Two reductions of four to one meet in this gear, which turns freely on a fixed 2 mm steel shaft. Distances are forward from the gearbox's joint plane. Both partners are acetal, module 0.5, on one parallel axis 12.5 mm away:
- the driver, 10 teeth, profile shift +0.35, from 1.1 to 6.5 mm
- the driven wheel, 40 teeth, shift −0.25, from 6.8 to 12.2 mm

On our shaft, another gear's hub, 4 mm across, ends at 0 and turns at a different speed. The case's boss starts at 12.15 mm.

The last mesh carries 17 N when a child holds a limb, and 29 N if the drive jams. Speed is up to 77 rpm, greased, indoors. We use 200,000 a year.

I mould wheel and pinion as one piece in nylon, since both partners are acetal. Forty teeth take the drive in and ten pass it on, which fits the 12.5 mm centres.

The wheel is 2.2 mm thick, because its load is light. The pinion is the critical part. It meshes over 5.2 mm: 17 / (5.2 × 0.5 × 0.25) = 26 MPa at the root, or 45 MPa in a jam. Its profile is shifted outward by 0.35, which thickens the roots and leaves 1 mm over the bore. Nylon in room air yields at about 45 MPa, so a held limb leaves a margin of 1.7. The jam figure puts the whole load on one tooth's tip, where two pairs in fact share it. A tooth carries it alone only lower down, with a lever of 0.65 mm instead of 0.92, and 0.87 of the force across it instead of 0.79: 45 × (0.65 × 0.87) / (0.92 × 0.79) = 35 MPa. That leaves 1.3 in a jam.

The bore is 2.1 mm and 11.85 mm long, so the gear hardly tilts. Behind, a 4 mm nose runs on the other gear's hub. The shoulder round it lies 0.4 mm back and touches nothing, so the gate can sit there.

CAD program (build123d, mm):

```python
"""Idler gear; z runs forward from the gearbox's joint plane. Its nose runs on the other gear's hub; the gate lies on the shoulder round the nose."""

import math
from build123d import *

CUT = Mode.SUBTRACT
MODULE, SHIFT, BACKLASH, SHAFT = 0.5, 0.35, 0.06, 2
PINION = 10
WHEEL = 40
RUNNING = 0.1
IDLER_FACE = 3.7
CRANK_FACE = 6.8
CRANK_W = 5.4
GATE_SUNK = 0.4  # a gate's stub lies this far under a face that runs or seats


def tan(degrees):
    return math.tan(math.radians(degrees))


def across(y):
    """The upright plane at depth y, drawn on in x and z."""
    return Plane.XZ.offset(-y)


def level(z):
    return Plane.XY.offset(z)


def peg(u, v, root, tip, d, draft=0.6, on=across):
    """A round post or core pin, d across at its tip."""
    way, length = on(tip).origin - on(root).origin, abs(tip - root)
    base = Plane(on(root).from_local_coords((u, v)), z_dir=way)
    if not draft:
        return Solid.make_cylinder(d / 2, length, base)
    return Solid.make_cone(d / 2 + length * tan(draft), d / 2, length, base)


def involute(angle):
    return math.tan(angle) - angle


def tooth_angle(teeth, module, shift, r):
    """Half the angle that a tooth takes up at radius r; pressure angle 20."""
    base = module * teeth / 2 * math.cos(math.radians(20))
    thick = module * (math.pi / 2 + 2 * shift * tan(20) - 2 * BACKLASH)
    return thick / (module * teeth) + involute(math.radians(20)) - involute(math.acos(min(base / r, 1)))


def gear(teeth, module=MODULE, shift=None, phase=None, inset=0.0):
    """An involute gear's face, thinned by inset. A pinion has a tooth on the y axis, a wheel a gap."""
    shift = (SHIFT if teeth == PINION else -SHIFT) if shift is None else shift
    phase = (90 if teeth <= PINION else 90 + 180 / teeth) if phase is None else phase
    pitch = module * teeth / 2
    root, tip = pitch + module * (shift - 1.25) - inset, pitch + module * (shift + (0.8 if teeth <= PINION else 1)) - inset
    start = max(root, pitch * math.cos(math.radians(20)))
    radii = (start, 0.55 * start + 0.45 * tip, tip)

    def spot(k, way, r):
        angle = math.radians(phase + 360 * k / teeth) + way * (tooth_angle(teeth, module, shift, r) - 1.3 * inset / r)
        return Vector(r * math.cos(angle), r * math.sin(angle))

    edges = []
    for k in range(teeth):
        edges += [Edge.make_three_point_arc(*(spot(k, way, r) for r in radii)) for way in (-1, 1)]
        edges.append(Edge.make_line(spot(k, -1, tip), spot(k, 1, tip)))
        gap = [spot(k, 1, root), spot(k + 1, -1, root)]
        if start > root + 0.05:
            gap = [spot(k, 1, start), *gap, spot(k + 1, -1, start)]
        else:
            gap = [spot(k, 1, start), spot(k + 1, -1, start)]
        edges += [Edge.make_line(a, b) for a, b in zip(gap, gap[1:])]
    face = Face(Wire(edges))
    return face if face.normal_at().Z > 0 else -face


def spun(profile):
    """A round body about z from its profile (r, z)."""
    with BuildPart() as shape:
        with BuildSketch(Plane.XZ):
            with BuildLine():
                Polyline(*profile, close=True)
            make_face()
        revolve(axis=Axis.Z)
    return shape.solid()


def bore(d, z0, z1):
    """A shaft's hole, with a lead-in at both ends."""
    return spun([(0, z0), (d / 2 + 0.2, z0), (d / 2, z0 + 0.3), (d / 2, z1 - 0.3), (d / 2 + 0.2, z1), (0, z1)])


IDLER_NOSE = 0.15
IDLER_END = CRANK_FACE + CRANK_W - 0.2

with BuildPart() as wheel:
    with BuildSketch(level(IDLER_FACE)):
        add(gear(WHEEL))
    extrude(amount=2.2)
    add([peg(0, 0, IDLER_FACE, IDLER_NOSE, 4, on=level), peg(0, 0, IDLER_FACE, IDLER_NOSE + GATE_SUNK, 6.6, on=level)])
    add(peg(0, 0, 5.9, CRANK_FACE - 0.5, 6.4, on=level))
    with BuildSketch(level(CRANK_FACE - 0.5)):
        add(gear(PINION))
    extrude(amount=IDLER_END - CRANK_FACE + 0.5)
    add(bore(SHAFT + RUNNING, IDLER_NOSE, IDLER_END), mode=CUT)

result = wheel.part
```
